Design the tray at the bottom of a 31 kg bench machine that bonds fine wire, on whose table stands a loose workholder of up to 6 kg; 200 are needed a year. Measured from the table's middle, with x toward the operator, y to the right and heights from the bench, it seats three 15.9 mm ball units at height 34 on a 72 mm radius, a guide rail at y -50 and height 27, a pantograph pivot at y 26 and height 30, and a column at height 28, with M8 bolts at x -307 and -190, y ±44, and a 1.5 kg microscope hanging 338 mm in front of the bolts' middle. It also holds a 2.3 kg transformer, circuit boards and a C14 mains inlet at the back, must be earthed, stands on rubber feet 18 mm high, and lies under covers that leave 660 × 657 mm.

Many seats at different heights have to stay true to one another, in a tray over 600 mm long. I sand cast it in A356: one pattern gives floor, walls, ribs and bosses, and 200 a year would not repay a die. It is stress relieved before milling, so that the seats don't creep afterwards.

The floor is 6.6 mm thick as cast. Two cross ribs, 5 mm thick at the root and 23 mm high, run 131.5 mm behind and 145.5 mm in front of the table's middle, so balls, rail and pivot all lie between them. Two lower ribs flank the column's bolts. The microscope's moment is 1.5 × 9.81 × 0.338 = 5 N m, only 43 N on each pair of bolts 117 mm apart.

The seats are cast 2 mm high and milled from above. Each ball unit drops into a 16 mm pocket, 8 mm deep. Paint is kept off the earth bosses.

The model, in CadQuery:

```python
"""Base."""

import math
import cadquery as cq


def sin(angle):
    return math.sin(math.radians(angle))


def cos(angle):
    return math.cos(math.radians(angle))


def tan(angle):
    return math.tan(math.radians(angle))


def polar(radius, angle, centre=(0, 0)):
    return centre[0] + radius * cos(angle), centre[1] + radius * sin(angle)


def both(places):
    """Each place and its mirror image across the middle plane."""
    return [(u, side * v) for u, v in places for side in (-1, 1)]


def corners(u, v):
    return both([(-u, v), (u, v)])


SIDES = (-1, 1)
CLEAR = {2: 2.4, 2.5: 2.9, 3: 3.4, 4: 4.5, 5: 5.5, 6: 6.6, 8: 9}  # ISO 273, medium
PITCH = {2: 0.4, 2.5: 0.45, 3: 0.5, 4: 0.7, 5: 0.8, 6: 1, 7: 0.75, 8: 1.25, 9: 0.75, 12: 1, 14: 1, 18: 1}  # coarse, but fine on the bushes of panel parts
DRILL_POINT = 0.3  # of its diameter, at 118 degrees
CAST_DRAFT, CAST_R, STOCK = 1.5, 3, 2  # sand castings: draft, inside corners, machining stock
PRESS = 0.02  # seats of dowels are reamed so much under size, those of bearings half of it
WORK_X = -3  # middle of the table and of the mouse
DECK_TOP = 70
DECK_WALL = 4
DECK_FLAT_TO, DECK_FALL_R = 70, 1110  # the hand rests curve down toward the operator
MOUSE_Y = 218
CONSOLE_WALL = 3
COVER_PLAN = [(-150, 333), (-383, 319), (-388, 90), (-435, 87)]
COVER_HEM = [(-160, 44), (-270, 46), (-390, 63)]
BEZEL_SCREWS = both([(-195, 130), (-166, 274)])
COVER_SCREWS, COVER_SCREW_Z = (-290, -130, 130, 290), 71
FOOT_H, BASE_WALL, BAND_Z, BAND_FRONT_X = 18, 5, (31, 78), -172
FLOOR, UNDERSIDE = FOOT_H + BASE_WALL, FOOT_H - 1.6
BASE_PLAN = [(-372, 298), (232, 282), (238, 165), (186, 122)]
FEET = both([(-335, 262), (185, 245)])
DECK_BOSSES, DECK_BOSS_Z, DECK_SCREW_Z = both([(-95, 125), (-60, 268), (200, 176)]), 36, 28
FRAME_SEAT, FRAME_BOLTS = 28, both([(-310, 44), (-193, 44)])
TRANSFORMER_AT = (-300, 180)
EARTH_POST = (-340, 14)
PANEL_EARTH_POST = (-246, 120)
EARTH_POST_Z = 30
INLET_Z, INLET_HOLE, FUSE_Y, FUSE_D = 49, (27.4, 19.8), 40, 12
INLET_SCREWS = [(side * 20, INLET_Z) for side in SIDES]
FUSES = [(side * FUSE_Y, INLET_Z) for side in SIDES]
STRIP_AT = (-320, 96, 30)
STRIP_SCREWS = [(-22, 0), (22, 0)]
BOARD_Z = 40
LOGIC_AT = (-283, -177.5)
LOGIC_HOLES = corners(97.5, 60) + both([(0, 60)])
INTERFACE_AT = (-206, 210)
INTERFACE_HOLES = corners(63, 25)
GUIDE_H = 10
RAIL_HOLES = [(-10, 0), (10, 0)]
GUIDE_Z = 27
LEAF_T = 0.5
PACKER_T = 2.5
LOWER_GUIDE_Y = -50
SLEDGE_Z = GUIDE_Z + 2 * GUIDE_H + LEAF_T + PACKER_T
RACES, RACE, BALL_UNIT = [polar(72, 120 * k) for k in range(3)], (26, 4), (15.9, 10, 3)
RACE_SUNK = 1
STOP_POST = (38, -38)
STOP_POST_D = 8
HOLD_STUD = (6, 60)
PANTO_SPAN = 192
PANTO_FOOT = 30
ANCHOR = (WORK_X, MOUSE_Y - PANTO_SPAN)


def outline(points):
    """A polygon; a third number rounds that corner."""
    wire = cq.Wire.makePolygon([cq.Vector(p[0], p[1], 0) for p in points], close=True)
    for p in points:
        if len(p) > 2:
            corner = cq.selectors.NearestToPointSelector((p[0], p[1], 0)).filter(wire.Vertices())
            wire = wire.fillet2D(p[2], corner)
    return cq.Sketch().face(wire)


def oblong(us, vs, r=0):
    return outline([(u, v, r) if r else (u, v) for u, v in ((us[0], vs[0]), (us[1], vs[0]), (us[1], vs[1]), (us[0], vs[1]))])


def block(xs, ys, zs, r=0):
    return cq.Workplane("XY", origin=(0, 0, zs[0])).placeSketch(oblong(xs, ys, r)).extrude(zs[1] - zs[0])


def holes(d, span, places):
    return cq.Workplane("XY", origin=(0, 0, span[0])).pushPoints(places).circle(d / 2).extrude(span[1] - span[0])


def copies(shape, places):
    return cq.Workplane("XY").pushPoints(places).eachpoint(lambda place: shape.moved(place))


def tapped(d, mouth, deep, places):
    """Blind threads; the core hole runs on for three pitches."""
    core, end = d - PITCH[d], mouth - deep
    tip = end - 3 * PITCH[d]
    profile = [(0, mouth), (d / 2, mouth), (d / 2, end), (core / 2, end), (core / 2, tip), (0, tip - DRILL_POINT * core)]
    tool = cq.Workplane("XZ").polyline(profile).close().revolve(360, (0, 0, 0), (0, 1, 0))
    return copies(tool.val(), places)


def drafted(sketch, parting, end):
    """A cast body: the sketch lies on the parting, and narrows toward the end."""
    return cq.Workplane("XY", origin=(0, 0, parting)).placeSketch(sketch).extrude(end - parting, taper=CAST_DRAFT)


def cast_bosses(d, top, places, r=CAST_R):
    """They are d wide at the top."""
    root = d / 2 + (top - FLOOR) * tan(CAST_DRAFT)
    run = r * tan(45 - CAST_DRAFT / 2)
    boss = (
        cq.Workplane("XZ")
        .moveTo(0, FLOOR - 1)
        .lineTo(root + r + 0.2, FLOOR - 1)
        .lineTo(root + r + 0.2, FLOOR)
        .lineTo(root + run, FLOOR)
        .tangentArcPoint((root - run * sin(CAST_DRAFT), FLOOR + run * cos(CAST_DRAFT)), relative=False)
        .lineTo(d / 2, top)
        .lineTo(0, top)
        .close()
        .revolve(360, (0, 0, 0), (0, 1, 0))
    )
    return copies(boss.val(), places)


def half(size):
    return -size / 2, size / 2


def shifted(places, by):
    return [(u + by[0], v + by[1]) for u, v in places]


def on_board(middle, places):
    """Places on a board that lies in the console, in the machine's plan."""
    return [(middle[0] - v, middle[1] + u) for u, v in places]


def cover_back(y):
    """The place on the rear cover's back wall at y, with z pointing out."""
    (x0, y0), (x1, y1) = COVER_PLAN[1:3]
    lean = (x0 - x1) / (y0 - y1)
    return cq.Plane(origin=(x1 + lean * (abs(y) - y1), y, COVER_SCREW_Z), xDir=(0, 0, 1), normal=(-1, math.copysign(lean, y), 0))


def base_plan(inset):
    (x0, y0), (x1, y1), (x2, y2), (x3, y3) = BASE_PLAN
    side = [(x0 + inset, y0 - inset, 22 - inset), (x1 - inset, y1 - inset, 30 - inset), (x2 - inset, y2 + inset / 2, 30 - inset), (x3 - inset, y3 + inset / 2, 25 + inset)]
    return outline(side + [(x, -y, r) for x, y, r in side[::-1]])


def band_plan(inset, middle=0):
    """The middle of its back lies so much further in."""
    (x0, y0), (x1, y1), (x2, y2) = [(x + CONSOLE_WALL + inset, y - CONSOLE_WALL) for x, y in COVER_PLAN[:3]]
    side = [(BAND_FRONT_X - inset, y0 - 3.5 - inset, 11 - inset), (x1, y1 - 2 - inset, 11 - inset), (x2 + middle, y2, 400)]
    return outline(side + [(x, -y, r) for x, y, r in side[::-1]])


BACK_WALL_X, INLET_PAD = COVER_PLAN[2][0] + CONSOLE_WALL + STOCK, (half(112), (35, 62))
FUSE_SEAT_X, BASE_PARTING, BASE_GATE = BACK_WALL_X + 3, FLOOR - 3, (BASE_PLAN[3][0] - 0.7, 60, 8)  # gate: its milled face, width, height
GATE_FACE = half(BASE_GATE[1] + 10), (0, BASE_PARTING + BASE_GATE[2] + 5)
RIB_T, CROSS_RIBS, SIDE_RIB, COLUMN_RIB, RIB_TOPS = 5, (-134.5, 142.5), -200, 67, (46, 36)
BOARD_SCREWS = on_board(LOGIC_AT, LOGIC_HOLES) + on_board(INTERFACE_AT, INTERFACE_HOLES)
BALL_SEATS, BALL_SEAT_Z = shifted(RACES, (WORK_X, 0)), SLEDGE_Z + RACE_SUNK - RACE[1] - sum(BALL_UNIT[1:])
BASE_RAIL, BASE_STOP = shifted(RAIL_HOLES, (WORK_X, LOWER_GUIDE_Y)), shifted([STOP_POST], (WORK_X, 0))
RAIL_PAD = (WORK_X - 24, WORK_X + 24), (LOWER_GUIDE_Y - 7, LOWER_GUIDE_Y + 7)
BASE_BOSSES = {  # diameter, machined height, places
    "feet": (16, 30, FEET), "deck": (17, DECK_BOSS_Z, DECK_BOSSES), "bezel": (11, DECK_TOP - DECK_WALL, BEZEL_SCREWS), "boards": (9, BOARD_Z, BOARD_SCREWS), "column": (24, FRAME_SEAT, FRAME_BOLTS),
    "transformer": (16, 40, [TRANSFORMER_AT]), "earth": (13, EARTH_POST_Z, [EARTH_POST, PANEL_EARTH_POST]), "balls": (24, BALL_SEAT_Z + 8, BALL_SEATS), "stop": (16, 36, BASE_STOP), "anchor": (13, PANTO_FOOT, [ANCHOR]),
    "strip": (9, STRIP_AT[2], shifted(STRIP_SCREWS, STRIP_AT)),
}
BASE_SEATS = [(36, FEET), (18, FRAME_BOLTS), (10, BASE_RAIL)]  # spot faces under it
BASE_THREADS = [("bezel", 4, 11), ("boards", 3, 8), ("transformer", 6, 15), ("earth", 4, 8.5), ("strip", 3, 8)]  # blind: size, depth


def rib_section(low, high, top):
    """Cross section of a rib on the floor, low to high at its root."""
    lean = (top - FLOOR) * tan(CAST_DRAFT)
    return [(low, FLOOR), (high, FLOOR), (high - lean, top), (low + lean, top)]


def make_headroom():
    """The room that the deck takes above the tray."""
    level, end = DECK_TOP - DECK_WALL - 1.5, 300
    tip = level - DECK_FALL_R + math.sqrt(DECK_FALL_R**2 - (end - DECK_FLAT_TO) ** 2)
    headroom = (
        cq.Workplane("XZ", origin=(0, 350, 0))
        .moveTo(-222, level)
        .lineTo(DECK_FLAT_TO, level)
        .tangentArcPoint((end, tip), relative=False)
        .lineTo(end, 90)
        .lineTo(-224, 90)
        .close()
        .extrude(700)
    )
    low = 128 - (90 - 52) * tan(5)
    dip = cq.Workplane("YZ", origin=(100, 0, 0)).polyline([(-low, 52), (low, 52), (128, 90), (-128, 90)]).close().extrude(200)
    return headroom.union(dip)


def make_hollow():
    """The inside of the tray, between its ribs."""
    top = BAND_Z[1]
    left, right = CROSS_RIBS
    lean = (RIB_TOPS[0] - FLOOR) * tan(CAST_DRAFT)

    # the cross ribs and the side rib between them
    ribs = cq.Workplane("XZ", origin=(0, 310, 0)).polyline(rib_section(left - RIB_T / 2, right + RIB_T / 2, RIB_TOPS[0])).close().extrude(620)
    cell_xs = (left + RIB_T / 2 - lean, right - RIB_T / 2 + lean)
    for cell_ys in ((-400, SIDE_RIB - RIB_T / 2 + lean), (SIDE_RIB + RIB_T / 2 - lean, 400)):
        ribs = ribs.cut(drafted(oblong(cell_xs, cell_ys, 5 + lean), RIB_TOPS[0], FLOOR))

    hollow = drafted(base_plan(BASE_WALL - 1), top, FLOOR).cut(ribs)
    for side in SIDES:
        middle = side * COLUMN_RIB
        rib = cq.Workplane("YZ", origin=(BACK_WALL_X, 0, 0)).polyline(rib_section(middle - RIB_T / 2, middle + RIB_T / 2, RIB_TOPS[1])).close().extrude(left - BACK_WALL_X)
        hollow = hollow.cut(rib)

    # tops of the ribs, then their ends, then the floor
    hollow = (
        hollow.faces("|Z")
        .filter(lambda face: FLOOR + 1 < face.Center().z < top - 1)
        .edges()
        .filter(lambda edge: edge.Length() > RIB_T)
        .fillet(1.5)
    )
    rib_ends = both([(left, 287), (right, 279), (-367, COLUMN_RIB), (left - RIB_T / 2, COLUMN_RIB)])

    def at_rib_end(edge):
        c = edge.Center()
        return FLOOR + 1 < c.z < top - 1 and any(abs(c.x - x) < 5 and abs(c.y - y) < 5 for x, y in rib_ends)

    hollow = hollow.edges().filter(at_rib_end).fillet(CAST_R + 1)
    return hollow.faces("<Z").edges().fillet(CAST_R)


def base_casting():
    """A ribbed tray, parted through its floor; a core lies under the band."""
    soffit, top = BAND_Z
    swell = (COVER_HEM[2][1] - soffit) * tan(CAST_DRAFT)
    part = (
        drafted(base_plan(-1.3), BASE_PARTING, top)
        .union(drafted(base_plan(-1.3), BASE_PARTING, UNDERSIDE))
        .faces("<Z")
        .edges()
        .fillet(CAST_R)
    )

    # the band, with a radius where it meets the tray
    part = (
        part.union(drafted(band_plan(0.05 - swell), soffit, top))
        .edges(cq.selectors.BoxSelector((-375, -300, soffit - 0.5), (-160, 300, top - 1)))
        .fillet(CAST_R)
    )
    pocket = drafted(band_plan(BASE_WALL - 0.5, STOCK + 0.5), top, soffit + BASE_WALL + 1).faces("<Z").edges().fillet(CAST_R)
    part = part.cut(pocket).cut(make_hollow()).cut(make_headroom())

    def at_step(edge):
        """Where the rim steps down, at the band and at the front."""
        c = edge.Center()
        at_band = -223 < c.x < -221 and 64 < c.z < 65
        at_front = abs(abs(c.y) - 124.7) < 1 and 51 < c.z < 53
        return at_band or at_front

    part = part.edges("|X or |Y").filter(at_step).fillet(CAST_R)

    # pad of the lower guide
    (x0, x1), (y0, y1) = RAIL_PAD
    pad = (
        block((x0 - 8, x1 + 8), (y0 - 8, y1 + 8), (FLOOR - 1, FLOOR))
        .union(drafted(oblong(*RAIL_PAD, 4), FLOOR, GUIDE_Z + STOCK))
        .edges(cq.selectors.BoxSelector((x0 - 1, y0 - 1, FLOOR - 0.1), (x1 + 1, y1 + 1, FLOOR + 0.1)))
        .fillet(CAST_R)
    )
    part = part.union(pad)
    for d, high, places in BASE_BOSSES.values():
        part = part.union(cast_bosses(d, high + STOCK, places))
    return part


def make_base():
    through, back = (0, 50), (BACK_WALL_X - 4, BACK_WALL_X + 8)
    part = base_casting()
    for d, high, places in BASE_BOSSES.values():
        part = part.cut(holes(d + 2, (high, 90), places))
    part = part.cut(block(*RAIL_PAD, (GUIDE_Z, 90), 4))
    part = part.cut(block((BASE_GATE[0], 250), *GATE_FACE))
    for d, places in BASE_SEATS:
        part = part.cut(holes(d, (0, FOOT_H), places))
    for d, places in ((5, FEET), (CLEAR[4], DECK_BOSSES + BASE_RAIL), (CLEAR[8], FRAME_BOLTS), (STOP_POST_D - PRESS, BASE_STOP), (4, [ANCHOR]), (HOLD_STUD[0], [(WORK_X, 0)])):
        part = part.cut(holes(d, through, places))
    part = part.cut(holes(9, (0, DECK_SCREW_Z), DECK_BOSSES))
    for name, d, deep in BASE_THREADS:
        _, high, places = BASE_BOSSES[name]
        part = part.cut(tapped(d, high, deep, places))
    part = part.cut(holes(math.ceil(BALL_UNIT[0]), (BALL_SEAT_Z, 50), BALL_SEATS))

    # inlet and fuses in the back wall
    behind = cq.Workplane("YZ", origin=(back[0], 0, 0))
    deep = back[1] - back[0]
    inlet_zs = (INLET_Z - INLET_HOLE[1] / 2, INLET_Z + INLET_HOLE[1] / 2)
    part = part.cut(behind.placeSketch(oblong(*INLET_PAD, 5)).extrude(BACK_WALL_X - back[0]))
    part = part.cut(behind.placeSketch(oblong(half(INLET_HOLE[0]), inlet_zs, 2)).extrude(deep))
    for d, places in ((3, INLET_SCREWS), (FUSE_D + 0.5, FUSES)):
        part = part.cut(cq.Workplane("YZ", origin=(back[0], 0, 0)).pushPoints(places).circle(d / 2).extrude(deep))
    for y, z in FUSES:
        part = part.cut(block((FUSE_SEAT_X, FUSE_SEAT_X + 12), (y - 15, y + 15), (z - 10, 90), 5))
    for y in COVER_SCREWS:
        part = part.cut(cq.Workplane(cover_back(y)).circle(2).extrude(-11))
    return part


result = make_base()
```
